Two of these plates take the push of a lift cylinder, 29.4 kN at most, into the welded fork frame of a pallet truck. Behind them stands an upright heel plate. Above and below lie two horizontal yokes, 215 mm apart face to face, which reach 110 mm forward of the heel plate. The cylinder's 20 mm pin crosses 80 mm forward of the heel plate and 185 mm above the lower yoke. Its eye is 69 mm wide and the barrel 60 mm thick, both centred between the two plates, whose middles lie 42 mm to each side. 400 are needed a year.

Each plate takes half the push, 14.7 kN, upward into the upper yoke. A plain rectangle welded to the heel plate and both yokes does this with no bends, so it is laser-cut from 12 mm S355 like the frame around it.

It is 215 mm high to fill the gap, and 108 mm long, ending 2 mm behind the yokes' front edge. The pin presses on 20 x 12 mm, which is 61 MPa. Above the finished hole 20 mm of plate remains, and 18 mm in front of it. At 12 mm thick, the inner faces stand 72 mm apart. That leaves 1.5 mm at each side of the eye and 6 mm beside the barrel.

Welding pulls the plates out of line, so the two holes are reamed together on the finished frame. Otherwise the pin might not pass through both. A hole cut at its finished 20 mm would leave the reamer nothing to cut. The laser therefore cuts it at 18 mm, and both holes are bored in line before they are reamed to 20 mm. With 1 mm to cut all round, each hole may lie up to 1 mm off the common line and still clean up.

CAD program (OpenSCAD, mm):

```openscad
// Rib.
//
// x runs forward and z up. The heel plate's front face lies at x = 20, the lower yoke's top at z = 140, and the middle of the rib's thickness at y = 0.

$fn = 96;

HEEL_X = 8;
HEEL_T = 12;
HEEL_TOP = 375;
HEEL_FACE = HEEL_X + HEEL_T;
LIFT_X = 100;
YOKE_T = 20;
YOKE_NOSE = 130;
LOW_YOKE_Z = 120;
RIB_T = 12;
RAM_HEAD_Z = 325;
PILOT_D = 18;  // bored in line and reamed to 20 mm for the pin, on the welded frame

module plate() {
    bottom = LOW_YOKE_Z + YOKE_T;
    top = HEEL_TOP - YOKE_T;

    difference() {
        translate([HEEL_FACE, -RIB_T / 2, bottom])
            cube([YOKE_NOSE - 2 - HEEL_FACE, RIB_T, top - bottom]);
        translate([LIFT_X, 0, RAM_HEAD_Z])
            rotate([90, 0, 0])
                cylinder(d = PILOT_D, h = 2 * RIB_T, center = true);
    }
}

plate();
```
